A robot arm's lower link is a hollow body, open below. This part closes it, shields the belt inside and carries a fixed post at the elbow. Datum: shoulder axis, x toward the elbow at x = 175, z = 0 at the joint face, up positive.

- Link body: 156 wide with round ends about both axes. M4 threads at (50, ±71.5), (140, ±71.5), (-50.6, ±50.6) and (225.6, ±50.6); 4 mm dowels stand out 7 at (0, 71.5) and (175, -71.5).
- Shoulder pulley: fixed, while the link turns round it. Its neck is 118 across; a rib 126 across lies from z = -21 to -17. Dust must not fall out freely.
- Post: foot 54 across at z = -20, four M4 threads on a 42 circle at 45 degrees. Three 4 mm lines run into it from the shoulder's side.
- The column's top, screw heads included, lies at z = -33.8 when the arm is down.
- 200 a year, clean room.

The outline follows the link. I mill it from 6061 plate, 24 mm high: the flat underside first, then the room for the belt from the open top. Floor and walls are 5 mm. It stays 9.8 mm above the column.

Eight M4 screws come up from below, in bosses of 6 mm radius that grow out of the wall. One dowel hole is round and the other slotted toward it, so the pitch between them needs no close tolerance.

Round the shoulder pulley, a rubbing seal would shed particles. Instead the 119 mm opening leaves 0.5 mm round the neck, and a recess 127 mm across and 2.5 mm deep takes the rib with 0.5 mm below and around it. Dust has to turn twice through these narrow gaps to get out.

At the elbow a recess 1 mm deep centres the post's foot, with countersunk screws from below. A groove 16 mm wide at the same depth leads the lines in.

The model, in CadQuery:

```python
"""Lower link pan. z = 0 is its underside, so the joint face, the brief's datum, lies at z = 24."""

from math import atan2, cos, degrees, hypot, radians, sin
import cadquery as cq

LINK = 175  # shoulder to elbow


def polar(r, angle):
    return r * cos(radians(angle)), r * sin(radians(angle))


def ring(d, count, start=0):
    """Points on a bolt circle."""
    return [polar(d / 2, start + 360 * k / count) for k in range(count)]


def grid(x, y, centre=(0, 0)):
    """The four corners (+-x, +-y) about a centre."""
    return [(centre[0] + i * x, centre[1] + j * y) for i in (-1, 1) for j in (-1, 1)]


CLEAR = {3: 3.4, 4: 4.5, 5: 5.5, 6: 6.6}
COUNTERBORE = {3: 6, 4: 8, 5: 9.5, 6: 11}
DOWEL_FREE = 4.02
DOWEL_SLOT = 1  # the second dowel of a pair has so much room toward the first
SHOULDER_PULLEY_OD = 118
SHOULDER_RIB_D = 126
MAZE_GAP, MAZE_DEPTH = 0.5, 2.5  # labyrinth at the shoulder: the pulley's fixed rib dips into a recess that turns round it
LOWER_W = 156
PAN_Z = 656
LOWER_Z = 680
FLOOR, WALL = 5, 5
PAN_SCREWS = [polar(71.5, 135), polar(71.5, 225), *grid(45, 71.5, (95, 0)), *[(LINK + x, y) for x, y in (polar(71.5, 45), polar(71.5, -45))]]
PAN_DOWELS, PAN_BOSS_R = [(0, 71.5), (LINK, -71.5)], 6
POST_FOOT_D = 54
POST_FOOT_SCREWS = ring(42, 4, 45)
POST_RECESS = 1


def level(z):
    return cq.Workplane("XY", origin=(0, 0, z))


def about(points, x, y=0):
    return [(u + x, v + y) for u, v in points]


def link_shape(width, z):
    return level(z).center(LINK / 2, 0).slot2D(LINK + width, width)


def at_boss_end(edge):
    """Whether an upright edge of the room lies where a boss meets the wall"""
    c = edge.Center()
    from_middle = hypot(c.x - min(max(c.x, 0), LINK), c.y)
    from_boss = min(hypot(c.x - x, c.y - y) for x, y in PAN_SCREWS + PAN_DOWELS)
    return from_middle > LOWER_W / 2 - WALL - 0.01 and from_boss < PAN_BOSS_R + 0.01


def lower_room(z, height):
    """The belt's room in the lower link and its pan, with bosses for screws and dowels"""
    bosses = level(z).pushPoints(PAN_SCREWS + PAN_DOWELS).circle(PAN_BOSS_R).extrude(height)
    room = link_shape(LOWER_W - 2 * WALL, z).extrude(height).cut(bosses)
    return room.edges("|Z").filter(at_boss_end).fillet(5.5)


def post_seat(x):
    """Recess for a hollow post in a link's floor, with the cables' groove"""
    groove = (
        cq.Workplane("XY")
        .box(50, 16, POST_RECESS, centered=(True, True, False))
        .edges("|Z and <X")
        .fillet(7)
        .translate((x - 35, 0, FLOOR - POST_RECESS))
    )
    foot = level(FLOOR - POST_RECESS).center(x, 0).circle(POST_FOOT_D / 2).extrude(POST_RECESS)
    return groove.union(foot)


height = LOWER_Z - PAN_Z
pan = link_shape(LOWER_W, 0).extrude(height).faces("|Z").edges().chamfer(0.5)
pan = pan.cut(lower_room(FLOOR, height))

# labyrinth round the shoulder pulley and under its rib
pan = pan.cut(level(0).circle(SHOULDER_PULLEY_OD / 2 + MAZE_GAP).extrude(FLOOR))
pan = pan.cut(level(FLOOR - MAZE_DEPTH).circle(SHOULDER_RIB_D / 2 + MAZE_GAP).extrude(MAZE_DEPTH))

pan = pan.cut(post_seat(LINK))

# screws from below
underside = cq.Workplane(cq.Plane(origin=(0, 0, 0), xDir=(1, 0, 0), normal=(0, 0, -1)))
pan = (
    pan.copyWorkplane(underside)
    .pushPoints(about(POST_FOOT_SCREWS, LINK))
    .cskHole(CLEAR[4], 2.24 * 4, 90)
    .pushPoints(PAN_SCREWS)
    .cboreHole(CLEAR[4], COUNTERBORE[4], 6)
)

# dowels: a round hole with a drill point, and a slot that points to it
(x0, y0), (x1, y1) = PAN_DOWELS
dowel_hole = (
    cq.Workplane("XZ")
    .polyline([(0, 0), (DOWEL_FREE / 2, 0), (DOWEL_FREE / 2, -8), (0, -8 - 0.3 * DOWEL_FREE)])
    .close()
    .revolve(360, (0, 0, 0), (0, 1, 0))
    .translate((x0, y0, height))
)
dowel_slot = (
    level(height)
    .center(x1, y1)
    .slot2D(DOWEL_SLOT + DOWEL_FREE, DOWEL_FREE, degrees(atan2(y1 - y0, x1 - x0)))
    .extrude(-8)
)
pan = pan.cut(dowel_hole).cut(dowel_slot)

result = pan
```
